Three of these pins carry and centre a 9 kg wafer pod on our load port, as SEMI E57 lays down. Heights are from the load plane.

- Pod: each pin enters a groove with flanks at 45° that would meet at +14.5. The pin is 12 in diameter and its top is at +13.
- Dock plate: top at -4.5, 10 thick. It has a bore of 8, 4.5 deep, widened to 9.5 for the first 0.8. An M4 screw comes up through the rest and ends at -2.5.
- A sheet cover with a 12.6 hole surrounds the pin up to -3.

A hoist may drop the pod with 300 N. At worst all of it meets one flank of one pin, and the pod slides down into place. This happens at every delivery, close to wafers, so wear must shed as little as possible. The pins are wiped with isopropanol. 1,800 a year.

Every pod slides on these flanks, and what wears off is dirt near wafers. The pin is therefore stainless 440C, which can be hardened: it is turned, its crown is hardened to 56 HRC, and the working faces are ground.

The crown is a 45° cone that matches the groove. A tip radius of 3.6 brings its top down to +13, and a radius of 6 leads into the 12 mm body, so a pod that lands off centre meets no edge.

The body's shoulder sits on the plate, and a 7.98 spigot, 4 long, centres it in the bore. The 0.6 radius at its root lies in the bore's widened mouth.

The screw comes from below, so the crown stays whole. On one flank, 300 N down brings 300 N sideways, 15.6 above the seat. About the shoulder's edge the two leave 300 × (15.6 - 9.4) = 1.9 N m, or about 310 N in the M4 screw, well within its strength.

The model, in build123d:

```python
"""Locating pin. SEMI E57: bears at 45 degrees in the pod's groove."""

import math
from typing import NamedTuple
from build123d import *

RIGHT = (1, 0, 0)
BACK = (0, 1, 0)
UP = (0, 0, 1)
DOWN = (0, 0, -1)
CUT = Mode.SUBTRACT
SHEET = 1.5
LOCATING_PINS, PIN_D, PIN_HIGH, GROOVE_APEX = [(-115, 80), (115, 80), (0, -120)], 12, 13, 14.5
DOCK_TOP = -3
PLATE_TOP = DOCK_TOP - SHEET
PLATE_BOTTOM = PLATE_TOP - 10
PIN_SPIGOT_D = 8
PIN_SPIGOT_L = 4
PIN_ROOT_R = 0.6


def frame_at(origin, z, x=None):
    """A place whose z axis points along z."""
    return Plane(origin, x_dir=x or (BACK if z[0] else RIGHT), z_dir=z).location


HERE = Pos()
CAP = "ISO4762"
PITCH = {2.5: 0.45, 3: 0.5, 4: 0.7, 5: 0.8, 6: 1, 8: 1.25, 10: 1.5}


class Screws(NamedTuple):
    """A set of like screws: the way they point, where their heads bear, and the places at which the set stands."""
    name: str
    kind: str
    d: float
    length: float
    way: tuple
    seats: list
    places: list = (HERE,)

    @property
    def copies(self):
        return [f"{self.name}-{k + 1}" for k in range(len(self.seats) * len(self.places))]


PIN_SCREWS = Screws("Locating pin screw", CAP, 4, 12, UP, [(x, y, PLATE_BOTTOM) for x, y in LOCATING_PINS])


def outline(*corners):
    """A sketch through corners (u, v) or (u, v, radius)."""
    with BuildSketch(mode=Mode.PRIVATE) as sketch:
        Polygon(*[corner[:2] for corner in corners], align=None)
        for u, v, radius in (corner for corner in corners if len(corner) == 3 and corner[2]):
            fillet(sketch.vertices().sort_by_distance((u, v, 0))[0], radius)
    return sketch.sketch


def rounds(starts, way, d, length, mode=Mode.ADD):
    add([Solid.make_cylinder(d / 2, length, Plane(start, z_dir=way)) for start in starts], mode=mode)


def seats_of(screws, places=None):
    return [place * frame_at(seat, tuple(-v for v in screws.way)) for place in places or screws.places for seat in screws.seats]


def tap(screws, places=None, through=0):
    """Tapped holes for a set of screws: two pitches past their tips and drilled two more, or on through."""
    pitch = PITCH[screws.d]
    for d, depth in ((screws.d, screws.length + 2 * pitch + through), (screws.d - pitch, screws.length + 4 * pitch)):
        add([Solid.make_cylinder(d / 2, depth, Plane(seat).offset(-depth)) for seat in seats_of(screws, places)], mode=CUT)


r, tip = PIN_D / 2, (GROOVE_APEX - PIN_HIGH) / (math.sqrt(2) - 1)
with BuildPart() as piece:
    with BuildSketch(Plane.XZ):
        add(outline((-r, PLATE_TOP), (r, PLATE_TOP), (r, GROOVE_APEX - r, 6), (0, GROOVE_APEX, tip), (-r, GROOVE_APEX - r, 6)))
        split(bisect_by=Plane.YZ)
    revolve()
    rounds([(0, 0, PLATE_TOP)], DOWN, PIN_SPIGOT_D - 0.02, PIN_SPIGOT_L)
    fillet(piece.edges().filter_by(GeomType.CIRCLE).filter_by_position(Axis.Z, PLATE_TOP - 0.1, PLATE_TOP + 0.1).sort_by(SortBy.RADIUS)[0], PIN_ROOT_R)
    tap(PIN_SCREWS._replace(seats=[(0, 0, PLATE_BOTTOM)]))

result = piece.part
```
